Under the closed deck of a titrator, a small motor must turn a stir bar that lies in a glass cell above. The rotor carries the magnets that drag the bar.

Heights are below the deck's underside:
- motor shaft: 3 mm across, ending at 2.5 mm, with a flat 1 mm from its axis between 2.5 and 11.5 mm
- motor bracket: top at 14 mm, with two screw heads 5.6 mm across, 8.5 mm each side of the shaft, reaching up to 11.6 mm
- deck bosses on both sides leave a circle of 49 mm

The bar is 7 x 30 mm and lies with its axis 8.5 mm above the deck's underside. Two disc magnets of 10 x 3 mm are to be used. Speed goes up to 1,500 rpm at 2 W. The rotor must come off for service. Damp air, 5 to 40 °C. Build rate: 1,000 a year.

Pull falls quickly with distance, so the magnets belong as high as possible. The magnet faces run 1.5 mm under the deck, which puts them 6.5 mm from the bar.

I make it of steel because steel joins the two magnets' lower poles and sends more of the field upward. Free-cutting bar turns quickly, and 8 µm of zinc guards it from damp air.

The disc is 36 mm across and 2.5 mm thick. Two pockets, 10.1 mm wide and 0.5 mm deep, lie 11 mm each side of the axis, under the ends of the 30 mm bar, with 2 mm of steel left beneath. At 1,500 rpm each magnet pulls outward with only about 0.5 N, and the pocket's wall and the glue take it.

The magnets stand 2.5 mm out of the disc, because steel round them right up to their faces would lead much of the field straight back down. By a rough sum the bar would then get about half of what magnets standing free on the same steel floor give it. The motor's shaft comes 1.5 mm out of the disc between them, and ends 1 mm below their faces.

Below the disc a hub 10 mm across and 5 mm high ends 0.1 mm above the level of the bracket's screw heads, and is narrow enough to pass between them. An M3 cross thread in it takes a set screw on to the shaft's flat, so the rotor comes off with one key once the bracket is down from the deck.

The bore is reamed to 3.03 mm before plating. At 3 mm, the same as the shaft, 8 µm of zinc on its wall would close it to 2.984 mm, too tight to slide on; 3.03 mm leaves 0.014 mm of play.

The model, in FreeCAD:

```python
"""Stirrer rotor. Z = 0 is the hub's foot, 11.5 mm below the deck's underside, and Z points up."""

import FreeCAD as App
import Part
from FreeCAD import Vector

ROTOR_H = 10  # to the magnets' faces
MAGNET_UP = 2.5  # the magnets stand this far out of the disc, so that its steel doesn't lead their field back
MAGNET_R = 11


def spun(skin):
    """A round body from the (r, z) corners of its skin, bottom to top."""
    corners = [(0, skin[0][1])] + skin + [(0, skin[-1][1])]
    points = [Vector(r, 0, z) for r, z in corners]
    section = Part.Face(Part.makePolygon(points + points[:1]))
    return section.revolve(Vector(0, 0, 0), Vector(0, 0, 1), 360)


def rod(d, z0, z1, x=0, y=0):
    return Part.makeCylinder(d / 2, abs(z1 - z0), Vector(x, y, min(z0, z1)))


ROTOR_HUB, ROTOR_SCREW = 5, Vector(0, 0, 2.5)
ROTOR = [(ROTOR_HUB - 0.3, 0), (ROTOR_HUB, 0.3), (ROTOR_HUB, 5), (18, 5), (18, ROTOR_H - MAGNET_UP)]
STIR_SHAFT, STIR_MAGNET = 3, (10, 3)
BORE = STIR_SHAFT + 0.03  # reamed before plating; 0.008 mm of zinc on its wall closes it to 3.014

rotor = spun(ROTOR)
screw = Part.makeCylinder(3 / 2, ROTOR_HUB + 1, ROTOR_SCREW, Vector(0, 1, 0))
rotor = rotor.cut([rod(BORE, 0, ROTOR_H), screw])
rotor = rotor.cut([rod(STIR_MAGNET[0] + 0.1, ROTOR_H - STIR_MAGNET[1], ROTOR_H, s * MAGNET_R) for s in (-1, 1)])

result = rotor.removeSplitter()
Part.show(result)
```
